On the front of our wire saw's flywheel something must hold the hub on its spindle, and catch the flywheel disc should its own screws ever work loose.

From the hub's front face, which is a ring of 48 mm inside and 64 mm outside diameter: the spindle's end lies 2 mm behind it, with an M12 thread 26 mm deep on the axis. The disc's face lies 0.5 mm behind it and surrounds the hub closely. Eight screw heads of 18 mm diameter stand on the disc, on a 106 mm circle.

It turns at 1,000 rpm in slurry, next to a running wire, so nothing should stick out that could snag. A wire running 5° askew pushes sideways with 0.2 kN. 120 a year.

A plain disc does both jobs. It presses on the hub's ring, and at 78 mm diameter it overlaps the flywheel's bore edge by 7 mm all round, so a loose flywheel can't come off. The screw heads begin at a radius of 44 mm, which leaves 5 mm round the cap.

I turn it from C45 bar, countersink it and part it off at 10 mm. Blackening is enough for a part that is easily replaced.

One M12 countersunk screw on the axis holds it. The 27 mm countersink sinks the head flush, and the outer edge has a 1.5 mm chamfer, so there is nothing for the wire to catch. A 35 mm screw leaves 35 - 10 - 2 = 23 mm in the spindle's thread, short of its 26 mm depth. The 2 mm gap at the spindle's end makes sure that the screw clamps the hub.

The part in OpenSCAD (millimetres):

```openscad
// Hub cap.

$fn = 180;

CAP_D = 78;
CAP_T = 10;
CLEAR_12 = 13.5;
SINK_D = 27;
CHAMFER = 1.5;
eps = 0.01;

module disc(d, z0, z1) {
    translate([0, 0, z0])
        cylinder(d = d, h = z1 - z0);
}

module cone(d0, z0, d1, z1) {
    translate([0, 0, z0])
        cylinder(d1 = d0, d2 = d1, h = z1 - z0);
}

difference() {
    hull() {
        disc(CAP_D, 0, CAP_T - CHAMFER);
        disc(CAP_D - 2 * CHAMFER, 0, CAP_T);
    }
    disc(CLEAR_12, -eps, CAP_T + eps);
    cone(0, CAP_T - SINK_D / 2, SINK_D + 2 * eps, CAP_T + eps);
}
```
